A cup is needed to hold 25 mL of sample over a filter disc while both spin inside a tube at 2,500 x g, 4 to 50 °C; the liquid then weighs 610 N. Taking the tube's rim as datum, the cup hangs on a flat ring of 28.6 to 30.1 mm diameter, in a bore of 28.6 mm at the rim, 27.8 mm at 4 mm down and 26.9 mm at 57.5 mm down, with filtrate rising to 59.5 mm down; above the rim, a cap with 30.8 mm inside its thread presses a sealing ring of 27.7 mm diameter on the cup with 76 N, and the tube's air must escape outside that ring. The disc, 21.4 x 0.15 mm on polypropylene backing, needs close support and an edge seal at least 1 mm wide, the user writes a sample name on the cup and lifts it out by hand, and yearly demand is 500,000.

The disc's backing decides the material: medical polypropylene lets it be heat sealed without glue. Cup, grid and flange are one injection moulding, gated under the grid.

The wall is 1 mm, and the cup holds 26.1 mL and ends 2 mm above the filtrate. With its own weight it hangs 760 N on the rim, and the sample's pressure puts 13 MPa round the plain wall. It thickens to 1.5 mm at the floor, and outward under the 1.5 mm flange.

Ribs at 1.1 mm pitch leave the disc gaps of about 0.5 mm. Three bars, 3 mm wide and 5.2 mm deep, carry them; the middle one, taken as a simple beam, sees about 23 MPa, which wants a warm spin test. The ribs stand 0.3 mm proud of the bars for drainage. The ledge gives the seal 1.2 mm.

A groove 1.5 mm wide up the neck, under the flange and up its edge vents the tube outside the cap's seal. A raised patch 33 mm long takes the writing.

The part in CadQuery (millimetres):

```python
"""Insert, z = 0 at its foot, flange up. The tube's rim, the brief's datum, is at z = SEAT_Z, 57.5."""

from math import radians, tan
import cadquery as cq

DRAFT = 0.5
LEAN = tan(radians(DRAFT))
ROOT_R = 0.3  # in loaded inside corners
FLARE_L = 4
INSERT_L, INSERT_D, INSERT_WALL = 59, 27.4, 1
FLANGE_D, FLANGE_T, FLANGE_R, BRIM_R = 30.4, 1.5, 0.2, 0.5
NECK_D = 28.2  # the wall thickens outward under the flange, along the taper of the tube's mouth
HAUNCH_D, HAUNCH_L, HAUNCH_R = 23.4, 8, 1  # it thickens inward to 1.5 where the floor hangs on it
FOOT_D, FOOT_BORE, FOOT_H, FOOT_R, BEAD = 26.5, 23.8, 1, 0.5, 0.1
GRID_D, WINDOW_D, WINDOW_R = 21.4, 18.4, 0.6
BAR_PITCH, BAR_W, CROSS_W, GRID_ANGLE = 4.6, 3, 2.6, 8
BAR_DRAFT, STEEP_DRAFT = 1.5, 3
LEDGE_Z, LEDGE_T, OPEN_D = 5.5, 2.5, 19  # the membrane's seat, cored from below
RIBS, RIB_PITCH, RIB_W, RIB_H = 17, 1.1, 0.6, 1.2  # fine upper tier, across the bars, that the membrane lies on
DRAIN = 0.3  # the ribs stand this far above the bars, so that filtrate runs off over them
PATCH_L, PATCH_ARC, PATCH_T = 33, 100, 0.05
VENT_W, VENT_DEPTH, VENT_ANGLE = 1.5, 0.3, -10
SEAT_Z = INSERT_L - FLANGE_T
FLARE_Z = SEAT_Z - FLARE_L
HAUNCH_Z = LEDGE_Z + HAUNCH_L
BAR_TOP = LEDGE_Z - DRAIN


def insert_r(z):
    """Outside radius of the insert's plain wall at height z."""
    return INSERT_D / 2 - (FLARE_Z - z) * LEAN


INSERT_BORE = [(HAUNCH_D / 2, LEDGE_Z), *((insert_r(z) - INSERT_WALL, z) for z in (HAUNCH_Z, INSERT_L))]


def window(grow):
    """One of the grid's four windows, grown by this much all round."""
    x, y = CROSS_W / 2 - grow, BAR_PITCH + BAR_W / 2 - grow
    return (
        cq.Sketch()
        .circle(WINDOW_D / 2 + grow)
        .push([(x + GRID_D / 2, y + GRID_D / 2)])
        .rect(GRID_D, GRID_D, mode="i")
        .reset()
        .vertices()
        .fillet(WINDOW_R + grow)
    )


lean, under = tan(radians(STEEP_DRAFT)), LEDGE_Z - LEDGE_T
points = [
    (FOOT_BORE / 2, 0), (FOOT_D / 2, 0), (FOOT_D / 2, FOOT_H), (FOOT_D / 2 - BEAD, under),
    (insert_r(HAUNCH_Z), HAUNCH_Z), (INSERT_D / 2, FLARE_Z), (NECK_D / 2, SEAT_Z), (FLANGE_D / 2, SEAT_Z),
    (FLANGE_D / 2, INSERT_L), *INSERT_BORE[::-1], (OPEN_D / 2, LEDGE_Z), (OPEN_D / 2, BAR_TOP),
    (OPEN_D / 2 + (BAR_TOP - under) * lean, under), (FOOT_BORE / 2 - under * lean, under),
]
wall = cq.Sketch().polygon([*points, points[0]])
for (r, z), radius in (
    ((FOOT_BORE / 2, 0), FOOT_R),
    ((FOOT_D / 2, 0), FOOT_R),
    ((FOOT_BORE / 2, under), ROOT_R),
    (INSERT_BORE[0], HAUNCH_R),
    (INSERT_BORE[-1], BRIM_R),
    ((NECK_D / 2, SEAT_Z), FLANGE_R),
):
    wall = wall.reset().vertices(cq.selectors.NearestToPointSelector((r, z, 0))).fillet(radius)
body = cq.Workplane("XZ").placeSketch(wall.reset()).revolve(360, (0, 0, 0), (0, 1, 0))

# grid: four slots and four windows in a disc leave three bars and a cross rib
grow = BAR_TOP * tan(radians(BAR_DRAFT))
slots = (
    cq.Workplane("XY", origin=((CROSS_W + GRID_D) / 2, BAR_PITCH / 2, BAR_TOP))
    .slot2D(GRID_D, BAR_PITCH - BAR_W)
    .workplane(offset=-BAR_TOP)
    .slot2D(GRID_D + 2 * grow, BAR_PITCH - BAR_W + 2 * grow)
    .loft(ruled=True)
)
windows = (
    cq.Workplane("XY", origin=(0, 0, BAR_TOP))
    .placeSketch(window(0), window(grow).moved(cq.Location(cq.Vector(0, 0, -BAR_TOP))))
    .loft(ruled=True)
)
openings = slots.union(windows).mirror("XZ", union=True).mirror("YZ", union=True)
grid = (
    cq.Workplane("XY", origin=(0, 0, BAR_TOP))
    .circle(GRID_D / 2)
    .extrude(-BAR_TOP, taper=BAR_DRAFT)
    .cut(openings)
)

# fine ribs, with slits of 0.5 between them; over the cross rib they run together
disc = cq.Workplane("XY").circle(OPEN_D / 2 + RIB_W / 2).extrude(INSERT_L)
for height in (DRAIN, DRAIN - RIB_H):
    cross = (
        cq.Workplane("XY", origin=(0, 0, BAR_TOP))
        .rect(CROSS_W, GRID_D)
        .extrude(height, taper=STEEP_DRAFT)
    )
    ribs = (
        cq.Workplane("XY", origin=(0, 0, BAR_TOP))
        .rarray(RIB_PITCH, 1, RIBS, 1)
        .rect(RIB_W, GRID_D)
        .extrude(height, taper=STEEP_DRAFT)
        .union(cross)
        .intersect(disc)
    )
    grid = grid.union(ribs)
body = body.union(grid.rotate((0, 0, 0), (0, 0, 1), GRID_ANGLE))

# writing patch: a frosted texture, drawn as a smooth raised panel
skin = [(insert_r(SEAT_Z - PATCH_L), SEAT_Z - PATCH_L), (INSERT_D / 2, FLARE_Z), (NECK_D / 2, SEAT_Z)]
patch = (
    cq.Workplane("XZ")
    .polyline([*((r + PATCH_T, z) for r, z in skin), *((r - PATCH_T, z) for r, z in skin[::-1])])
    .close()
    .revolve(PATCH_ARC, (0, 0, 0), (0, 1, 0))
    .rotate((0, 0, 0), (0, 0, 1), -PATCH_ARC / 2)
)
body = body.union(patch)

# vent: a groove up the neck, under the flange and up its edge opens the tube to the thread, outside the sample's seal
for r, z in ((NECK_D / 2 - FLANGE_R, SEAT_Z + VENT_DEPTH), (FLANGE_D / 2 - VENT_DEPTH, INSERT_L)):
    groove = (
        cq.Workplane("YZ")
        .moveTo(r + FLANGE_T / 2, z - FLARE_L / 2)
        .rect(FLANGE_T, FLARE_L)
        .extrude(VENT_W / 2, both=True)
        .rotate((0, 0, 0), (0, 0, 1), VENT_ANGLE)
    )
    body = body.cut(groove)

result = body
```
